- Holds the upper end of an upright vacuum motor in a dust-collecting dock, and seals its intake to the floor above.
- Datum: the motor's flat top face, on its axis; z up.
- Motor: can 104 mm across, top edge bevelled 2 mm. Intake collar 39 mm across, 3 mm high. Exhaust leaves from z −30 down.
- Pot round the motor: bore 114.2 mm at z 4, 114.0 mm at z −10, with two opposite openings 50 mm wide.
- Floor above: flat, at z 8, with a 38 mm intake grille on the axis. Suction lifts it by up to 0.8 mm.
- The motor weighs 0.9 kg, stands on another mount and turns at 30,000 rpm. The air is warm and dusty.
- 100,000 a year.

Two jobs, one ring: it has to grip the can softly and keep touching a floor that moves. Silicone does both and stays springy in warm air, so I press it in one piece.

The skirt runs from z 4 down to −10, well above the exhaust. Its 101.6 mm bore stretches over the 104 mm can, and its wall of 6.2 mm goes into a gap of about 5 mm. So it is squeezed by about 1 mm wherever the pot has a wall, and keeps the can off the plastic.

A 4 mm web lies on the motor's top face. Its 40 mm bore clears the intake collar by 0.5 mm all round. From the web a lip 3 mm thick rises to z 9.2, just outside the grille. The floor at z 8 squeezes it by 1.2 mm; when suction lifts the floor by 0.8 mm, 0.4 mm remains.

The part in build123d (millimetres):

```python
"""Top mount."""

from functools import cache
from build123d import *

POT_R = 56


def outline(points, r=0):
    """A polygon with all corners rounded, or those that have a radius as their third number."""
    corners = [p[:2] for p in points]
    clockwise = sum((b[0] - a[0]) * (b[1] + a[1]) for a, b in zip(corners, [*corners[1:], corners[0]])) > 0
    with BuildSketch() as s:
        Polygon(*(corners[::-1] if clockwise else corners), align=None)
        if r:
            fillet(s.vertices(), r)
        for x, y, radius in (p for p in points if len(p) > 2):
            fillet(s.vertices().sort_by_distance((x, y, 0))[0], radius)
    return s.sketch


def turned(profile, arc=None):
    """A profile of (radius, height) revolved about z: all round, or between two angles from -y."""
    section = Plane.XZ * outline(profile)
    if arc:
        return revolve(section.rotate(Axis.Z, arc[0] - 90), Axis.Z, arc[1] - arc[0], mode=Mode.PRIVATE).solid()
    return revolve(section, Axis.Z, mode=Mode.PRIVATE).solid().rotate(Axis.Z, 90)


@cache
def make_top_mount():  # seals the motor's intake to the floor above
    with BuildPart() as p:
        add(turned([(20, 0), (50.8, 0), (50.8, -10), (POT_R + 1, -10), (POT_R + 1, 4), (23, 4), (23, 9.2), (20, 9.2)]))
    return p.part


result = make_top_mount()
```
